Every folding arm of our drone needs a hidden connector between the frame's block and the hinge's fork. With six arms a craft we use 1,800 a year.

Measure along the arm from the hinge point. The block has a 40 mm bore from 72 to 36 mm behind it, and the fork has one from 36 to 17. Both end in shoulders round a 28 mm cable way, which must stay open. The fork has four holes for M4 at 28 mm, at 45° to its own upright. The block has holes for M5 at 52 mm, straight above or below the axis.

The fork must sit at 0°, 72.5° or 107.5° of roll to the block, and one part should serve all three. It may not rock. The worst load is 260 N of lift, 752 mm outside the hinge point. Spray can creep in.

At the joint between block and fork the moment is 260 × 0.788 = 205 N m, and this part carries it alone. A tube of 40 mm outside and 30 mm inside has a section modulus of 4,295 mm³, so it sees 48 MPa. That is low for 6061-T6. The bore clears the 28 mm cable way, and the 5 mm wall is thick enough to tap.

It is turned from tube, 55 mm long to fill both bores, and anodised. The outside is 0.04 mm under size for retaining compound, which stops any rocking. Chamfered ends lead it in.

Four M4 threads take the fork's screws. Six M5 threads, in opposite pairs at 0°, 72.5° and 107.5°, let the same piece set all three rolls. A jig drills them, because these holes decide how true the arm's hinge stands.

The part in CadQuery (millimetres):

```python
"""Hinge stub."""

import cadquery as cq

SIDE_TILT = 17.5
STUB_D, STUB_BORE, STUB_FROM, STUB_TO, STUB_SCREW = 40, 30, -72, -17, -52
ROOT_SCREW_X = -28


def radial(x, angle, radius, d, depth):
    """A hole toward the x axis, turned about it from the top."""
    return (
        cq.Workplane("XY", origin=(x, 0, radius - depth))
        .circle(d / 2)
        .extrude(depth + 1)
        .rotate((0, 0, 0), (1, 0, 0), angle)
    )


ROOT_SCREW_ANGLES = (45, 135, 225, 315)
STUB_HOLES = [*(radial(ROOT_SCREW_X, a, STUB_D / 2, 4, 6) for a in ROOT_SCREW_ANGLES),
              *(radial(STUB_SCREW, a + b, STUB_D / 2, 5, 6) for a in (0, 90 + SIDE_TILT, 90 - SIDE_TILT) for b in (0, 180))]


def make_hinge_stub():
    """Bonded into block and fork with retaining compound, so that neither can rock; screws in close holes set each hinge's roll."""
    stub = (
        cq.Workplane("YZ", origin=(STUB_FROM, 0, 0))
        .circle(STUB_D / 2 - 0.02)
        .extrude(STUB_TO - STUB_FROM)
        .faces("<X or >X")
        .edges()
        .chamfer(0.5)
        .faces(">X")
        .workplane(origin=(STUB_TO, 0, 0))
        .hole(STUB_BORE)
    )
    for hole in STUB_HOLES:
        stub = stub.cut(hole)
    return stub


result = make_hinge_stub()
```
